Inside a rail trolley's box a lithium pack stands upright and must not wander when the wheels hit rail joints. Design the tray under it.

- Pack: 152 x 68 mm, 136 mm high, 2.9 kg. It rests on a foam pad, 152 x 44 mm, squeezed to 4 mm.
- The tray lies on a flat hatch and goes up with it through an opening of 186 x 82 mm.
- Two upright rods, 10 mm across, stand on the tray's floor 82 mm either side of its centre, lengthwise. M4 screws reach them from below, through hatch and tray.
- The rods stop the pack lengthwise; the tray must stop it sideways.
- No sharp edge may touch the pack.
- One per trolley, 60 a year.

Since the rods guard the ends, only the long sides need walls. That makes the tray a plain channel: one laser-cut blank of 1.5 mm 5052 with two bends, which this alloy takes at a 2.5 mm radius without cracking.

The flat floor between the bends is as wide as the pack, 68 mm. The walls therefore stand 2.5 mm clear of it on each side, and the pack, 4 mm up on its pad, never rides on a bend. Outside, the channel is 76 mm wide and passes the opening with 3 mm to spare per side. Its length of 180 mm gives the rods a full footing and the same 3 mm at each end.

Walls 25 mm high overlap the pack's lowest 19 mm or so. Straight from the laser their top edges are square and raw, and a pack knocked 2.5 mm sideways lands on one of them, which the brief forbids. Both are therefore deburred and rounded to 0.5 mm, inside and out, while the blank is still flat. Two 4.5 mm holes let the rods' screws clamp the floor to the hatch, so the tray needs no fastening of its own.

CAD program (build123d, mm):

```python
"""Battery tray."""

from build123d import *

CLEAR = {3: 3.4, 4: 4.5, 5: 5.5}
SHEET_T, BEND_R = 1.5, 2.5
BATTERY = (152, 68, 136)
TRAY_L = 180
TRAY_H = 25
EDGE_R = 0.5  # on the walls' top edges, which the pack can touch
ROD_X = 82
DOWN = (Align.CENTER, Align.CENTER, Align.MAX)
CUT = Mode.SUBTRACT


def facing(point, normal):
    """The place of a feature on a face with that outward normal."""
    return Plane(point, z_dir=normal).location


def spots(points, z, normal=1):
    return [facing((x, y, z), (0, 0, normal)) for x, y in points]


def bore(places, d, depth, lead=0):
    with Locations(*places):
        Cylinder(d / 2, depth, align=DOWN, mode=CUT)
        if lead:
            Cone(d / 2, d / 2 + lead, lead, align=DOWN, mode=CUT)


ROD_SPOTS = [(-ROD_X, 0), (ROD_X, 0)]
TRAY_W = BATTERY[1] + 2 * BEND_R + 2 * SHEET_T

with BuildPart() as tray:
    with BuildSketch(Plane.YZ) as section:
        RectangleRounded(TRAY_W, 3 * TRAY_H, BEND_R + SHEET_T, align=(Align.CENTER, Align.MIN))
        with Locations((0, SHEET_T)):
            RectangleRounded(TRAY_W - 2 * SHEET_T, 3 * TRAY_H, BEND_R, align=(Align.CENTER, Align.MIN), mode=CUT)
        with Locations((0, TRAY_H)):
            Rectangle(TRAY_W, 3 * TRAY_H, align=(Align.CENTER, Align.MIN), mode=CUT)
        fillet(section.vertices().group_by(Axis.Y)[-1], EDGE_R)
    extrude(amount=TRAY_L / 2, both=True)
    bore(spots(ROD_SPOTS, SHEET_T), CLEAR[4], SHEET_T)

result = tray.part
```
